One screw clamps each removable arm of a camera multirotor. Crews tighten it with their fingers, often in gloves, in dusty fields.

Distances run inward from the arm's outer face:
- A wave washer, 9 mm across and 0.5 mm thick, lies on the face under the screw's head.
- The hole through the arm's walls is 4.5 mm.
- An M4 thread in the aluminium part inside starts at 3.95 mm and is 5.2 mm deep.
- Cables run behind the thread, so the screw may stand out there by 1 mm at most.

It must pull 450 N at a finger torque of 0.4 N m. Every gram counts in flight. Yearly need: 400.

At 450 N the load is small for an M4, so I can save weight with 7075 aluminium. The weakest section is the 3 mm relief at the head: 450 N / 7.07 mm² = 64 MPa. Tightening twists it too: even the whole 0.4 N m adds only 75 MPa of shear. Together that is about 145 MPa, still far below the alloy's yield of about 500 MPa.

The pull is the weak spot. With friction µ in the thread and under the collar, 0.4 N m gives 400 N mm / (0.11 mm + 5.4 mm × µ). Bare and dry, at µ = 0.2, that is about 340 N, a quarter short of the 450 N, and aluminium on aluminium also galls. So the screw is anodised, and its thread and the collar's underside carry a dry-film lubricant, renewed when it wears. At µ = 0.12 it then pulls about 530 N, which brings the stress to only about 150 MPa, and a dry film holds no dust as grease would.

The screw is turned and threaded from bar, then two flats are milled to leave the wing. The anodising and the film come last, so the thread is cut slightly undersize to leave room for both. The wing is 16 mm across, 7 mm thick and 9 mm high. For 0.4 N m the fingers press with about 25 N on each end, which works in gloves.

The collar is 9 mm across, to cover the washer, and 2.5 mm thick. The shank is 10 mm long. With the washer under the collar it passes the whole 5.2 mm thread and stands out by only 0.35 mm, clear of the cables. The 1.3 mm long relief lets the thread finish cleanly below the collar.

CAD program (CadQuery, mm):

```python
"""Thumb screw. z = 0 is the collar's underside, on the washer and so 0.5 mm outside the arm's face; the shank points to -z, into the arm."""

import cadquery as cq

# Anodised all over, then a dry-film lubricant on the thread and the collar's underside
THUMB_SHANK = 10
THUMB_COLLAR = (9, 2.5)
THUMB_WING = (16, 7, 9)
THUMB_RELIEF, THUMB_STEP = (3, 1.3), 0.2  # the thread's relief, and how far the wing's flats run into the collar
ON_FLOOR = (True, True, False)


def turned(points):
    """The half section (radius, height) of a turned piece."""
    return cq.Workplane("XZ").polyline(points).close()


THUMB_SHOULDER = [(THUMB_COLLAR[0] / 2, 0)]

(collar, rise), (span, thick, high), (neck, relief), seat = THUMB_COLLAR, THUMB_WING, THUMB_RELIEF, THUMB_SHOULDER[0][1]
screw = turned([
    (0, -THUMB_SHANK), (1.5, -THUMB_SHANK), (2, 0.5 - THUMB_SHANK), (2, seat - relief),
    (neck / 2, seat - relief), (neck / 2, seat), *THUMB_SHOULDER, (collar / 2, rise),
    (span / 2, rise), (span / 2, rise + high - 1), (span / 2 - 1, rise + high), (0, rise + high),
]).revolve(360, (0, 0), (0, 1))

flats = (
    cq.Workplane("XY", origin=(0, 0, rise - THUMB_STEP))
    .pushPoints([(0, thick / 2 + span / 2), (0, -thick / 2 - span / 2)])
    .box(2 * span, span, span, centered=ON_FLOOR)
)

result = screw.cut(flats)
```
